A welding torch is screwed to the end of an arm on our robot. Its hose pulls at the coupling behind it, and over time that loosens the torch. Design a support that bears on the coupling from the arm's side.

Measure from the torch's axis, which stands square to the arm's rear face. The coupling has a plain round band, 44 mm in diameter, that reaches 14 mm beyond that face. The hose pulls at the coupling's end, 34 mm beyond the face, and the torch is seated on the arm's other side, 32 mm from it. The arm is 34 mm wide and has two M6 threads in the face, 38 and 62 mm from the axis. Two hand knobs with 25 mm studs go in there, so the support can be set without tools. A mounting disc, 84 mm in diameter and centred at 126 mm, leaves 14 mm of height under the arm. Above it a cone rises, up to 29 mm in radius.

Expect a 100 N pull from the hose, and heat and spatter. 600 a year.

The coupling is round and the arm's face flat, so a bar along the face with a slotted end does it. The slot is 44.2 mm wide and has a round floor, and its sides run 6 mm past the torch's axis, so the jaw reaches round half of the coupling. It bears on it toward the arm and, past 0.1 mm of play, sideways, but not against a pull away.

It is 12 mm thick. That stays on the 14 mm of plain band and passes over the mounting disc with 2 mm to spare. It is 60 wide and 100 long, and its plain end is 94 mm from the torch's axis, clear of the cone.

The two holes are 7.5 mm for M6 studs, so the jaw can be pushed up to the coupling before it is clamped. The hose pulls 66 mm from the torch's seat and the jaw bears at 38 mm, so the jaw may take 100 × 66 / 38 = 174 N. Tightened by hand to about 2 N m, each knob pulls with some 1.7 kN. At a friction of 0.15 the two hold about 500 N, 2.9 times that load, when the hose pulls toward the arm.

Sideways the knobs are too weak. The jaw overhangs them, so the near one must hold 174 × 62 / 24 = 450 N and has only 250 N: with knobs the jaw slips. So I ask the arm's designer for M6 clamping levers in their place, with the same 25 mm studs and 45 mm handles, which still need no tools. The handles must lift and reset, as the coupling is only 16 mm from the near lever and stops a full turn. Tightened to 5 N m, each pulls with 4.2 kN and holds 625 N, 1.4 times the need.

The slot is there for the sideways pull as well. A hollow 6 mm deep, in a bar as wide as the arm, is too shallow for it. Its edges stand only 43° round the coupling, so 174 N sideways pushes the coupling out of the jaw with 174 × 16 / 15.1 = 184 N. That loads the torch's seat with 184 N × 38 mm = 7.0 N m, no less than the 6.6 N m it has without a jaw. The slot's sides meet the coupling at its full width, and don't push it out. They are 7.9 mm thick and bend under less than 40 MPa. They leave 0.1 mm of play on each side of the coupling, and until the torch has shifted that far, its seat bears the sideways pull alone, with the full 6.6 N m. So the torch's screws must be locked with thread adhesive as well. The jaw has to be slid onto the coupling before the arm goes on its mounting.

I mill it from 6061 flat bar.

CAD program (FreeCAD, mm):

```python
"""Torch steady. x runs from the mounting disc's centre to the torch's axis, at x = 126; the arm's face lies on z = 12."""

import FreeCAD as App
import Part
from FreeCAD import Vector

STEADY_X = 32
STEADY_T = 12
STEADY_W = 60
STEADY_SLOT = 44.2  # takes the coupling with 0.1 to spare on each side
STUD_X = (64, 88)
COUPLING_D = 44
TORCH_X = 126

STEADY_HOLES = [Part.makeCylinder(7.5 / 2, STEADY_T, Vector(x, 0, 0)) for x in STUD_X]  # for the M6 clamping levers, with room to set the jaw

length = TORCH_X + 6 - STEADY_X  # the slot's sides run past the torch's axis, to hold the coupling sideways
plate = Part.makeBox(length, STEADY_W, STEADY_T, Vector(STEADY_X, -STEADY_W / 2, 0))
corners = [e for e in plate.Edges if abs(e.BoundBox.ZLength - STEADY_T) < 0.01]
plate = plate.makeFillet(1.5, corners)

r = STEADY_SLOT / 2
floor_x = TORCH_X - COUPLING_D / 2  # its round floor touches the coupling
end_x = floor_x + 2 * STEADY_SLOT
upper = Vector(floor_x + r, r, 0)
lower = Vector(floor_x + r, -r, 0)
upper_end = Vector(end_x, r, 0)
lower_end = Vector(end_x, -r, 0)
outline = Part.Wire([
    Part.Arc(upper, Vector(floor_x, 0, 0), lower).toShape(),
    Part.LineSegment(lower, lower_end).toShape(),
    Part.LineSegment(lower_end, upper_end).toShape(),
    Part.LineSegment(upper_end, upper).toShape(),
])
slot = Part.Face(outline).extrude(Vector(0, 0, STEADY_T))

result = plate.cut([slot] + STEADY_HOLES)
Part.show(result)
```
